Two short axles, 400 a year, form the hinge of a prosthetic wrist that swings 33° each way. Measured outward from the wrist's middle, each sits in a 4.5 mm bore of the moving steel rocker, whose side face lies at 9.0 mm, and turns in a 5.0 mm bore of a fixed aluminium lug that spans 9.1 to 12.6 mm; supply wires fill the middle out to 2.2 mm, and outside the lug only a radius of 3.7 mm is free. A locked wrist puts 2.6 kN across each axle at the lug, and a technician must be able to take the axles out from outside.

The load acts at the lug's middle, 1.85 mm outside the rocker's face, and bends the axle where it enters the rocker: 2,600 × 1.85 = 4.8 N m. On the 4.51 mm seat that makes 530 MPa, so I turn the axle from stainless 420 and harden and grind it.

The seat is 0.01 mm larger than its bore and 5.8 mm long, which ends it 1 mm short of the wires. A shoulder up to the 4.97 mm journal stops the pressing at the right depth, so nobody has to gauge it. The journal is 3.8 mm long and leaves the lug a little side play.

A head of 7 × 2.5 mm keeps the lug from spreading outward and fits the free radius. An M3 thread in the head takes a puller screw, since the inner end can't be reached with a punch. That screw limits how hard the seat may grip: 0.02 mm of interference would press with about 360 MPa on 76 mm², which at a friction of 0.15 to 0.2 takes 4.1 to 5.5 kN to draw, and even a class 12.9 M3 screw bears only 4.9 kN. The 0.01 mm of this seat halves the force to 2.7 kN at most, and the puller needs a class 12.9 screw, since one of class 8.8 bears only 2.9 kN.

The model, in CadQuery:

```python
"""Wrist axle. Its shoulder lies on z = 0."""

import cadquery as cq

RUN = 0.03
TIGHT = 0.01  # interference of the seat in the rocker; 0.02 could grip harder than an M3 puller screw of class 12.9 can draw
AXLE_D, AXLE_HEAD = 5, (7, 2.5)
AXLE_SEAT, AXLE_PULLER = (4.5, 5.8), (3, 3)  # an axle is pressed in up to its shoulder, and drawn by the thread in its head
WRIST_LUG_X = (9.1, 12.6)
COARSE = {1.6: 0.35, 2: 0.4, 2.5: 0.45, 3: 0.5, 5: 0.8}


def turned(steps):
    """A stepped round solid about the z axis: (diameter, height) in turn."""
    corners = [(0, steps[0][1]), *[(d / 2, z) for d, z in steps], (0, steps[-1][1])]
    return cq.Workplane("XZ").polyline(corners).close().revolve(360, (0, 0), (0, 1))


def tapped(top, d, depth):
    """A blind thread down from a height, with the tap drill two pitches deeper."""
    core, end = d - COARSE[d], depth + 2 * COARSE[d]
    return (
        cq.Workplane("XZ", origin=(0, 0, top))
        .polyline([(0, 0), (d / 2, 0), (d / 2, -depth), (core / 2, -depth), (core / 2, -end), (0, -end - 0.18 * core)])
        .close()
        .revolve(360, (0, 0), (0, 1))
    )


NECK_X = WRIST_LUG_X[0] - 0.1

(seat, length), (head, high), journal = AXLE_SEAT, AXLE_HEAD, WRIST_LUG_X[1] + 0.2 - NECK_X
axle = turned([(seat - 0.6, -length), (seat + TIGHT, 0.3 - length), (seat + TIGHT, 0), (AXLE_D - RUN, 0), (AXLE_D - RUN, journal), (head, journal),
               (head, journal + high - 0.4), (head - 0.8, journal + high)])
axle = axle.cut(tapped(journal + high, *AXLE_PULLER))

result = axle
```
